Two round ultrasonic transducers look out of the nose of a small indoor robot, and each needs a bright trim ring that hides the gap round it. The transducers are 16 mm in diameter, 20 mm apart, and stand 1.6 mm out of a flat black panel through 16.4 mm holes. The panel is 19.5 mm high and the holes lie at its mid-height. Each ring is fixed to the panel's face. It must not touch the transducer, or it would carry the ringing over, and must leave the middle 12 mm open for the sound. The rings are the robot's foremost points, so they meet chair legs and shoes. The yearly need is 40.

Forty small round parts that should shine are quickest turned from aluminium bar and polished; 6061-T6 takes the knocks. The outside is 18 mm, which leaves 2 mm between the two rings and stays inside the panel's 19.5 mm.

The back is bored to 16.4 mm for a depth of 2 mm, so the transducer has 0.2 mm of air round it and 0.4 mm in front. A lip then closes in to 14 mm. It covers the transducer's rim and leaves the middle 12 mm clear.

The ring is 3 mm high. Its outer front edge has a 1.3 mm round, so that a chair leg slides off, and the mouth has a 0.5 mm bevel. A 0.3 mm chamfer at the back of the bore leads it over the transducer. The flat back is the glue face.

CAD program (build123d, mm):

```python
"""Nose ring."""

from build123d import *

UP = (Align.CENTER, Align.CENTER, Align.MIN)
RING_BORE, RING_LAND, RING_BEVEL, RING_LEAD_IN = 16.4, 0.2, 0.5, 0.3
RINGS = {"nose": (18, 3, 14), "small": (20.5, 4, RING_BORE), "large": (24.5, 4, 19.5)}  # diameter, height, mouth
RING_SEATS = {"nose": 2, "small": 2, "large": 2}  # length of the bore that fits the can


def ring_nose_radius(name):
    """The round of a ring's outer front edge."""
    d, height, mouth = RINGS[name]
    return (d - mouth) / 2 - RING_LAND - RING_BEVEL


name = "nose"

d, height, mouth = RINGS[name]
with BuildPart() as ring:
    Cylinder(d / 2, height, align=UP)
    fillet(ring.edges().sort_by(Axis.Z)[-1], ring_nose_radius(name))
    Cylinder(RING_BORE / 2, RING_SEATS[name], align=UP, mode=Mode.SUBTRACT)
    with Locations((0, 0, RING_SEATS[name])):
        Cylinder(mouth / 2, height, align=UP, mode=Mode.SUBTRACT)
    chamfer(ring.faces().sort_by(Axis.Z)[-1].inner_wires()[0].edges(), RING_BEVEL)
    chamfer(ring.faces().sort_by(Axis.Z)[0].inner_wires()[0].edges(), RING_LEAD_IN)

result = ring.part
```
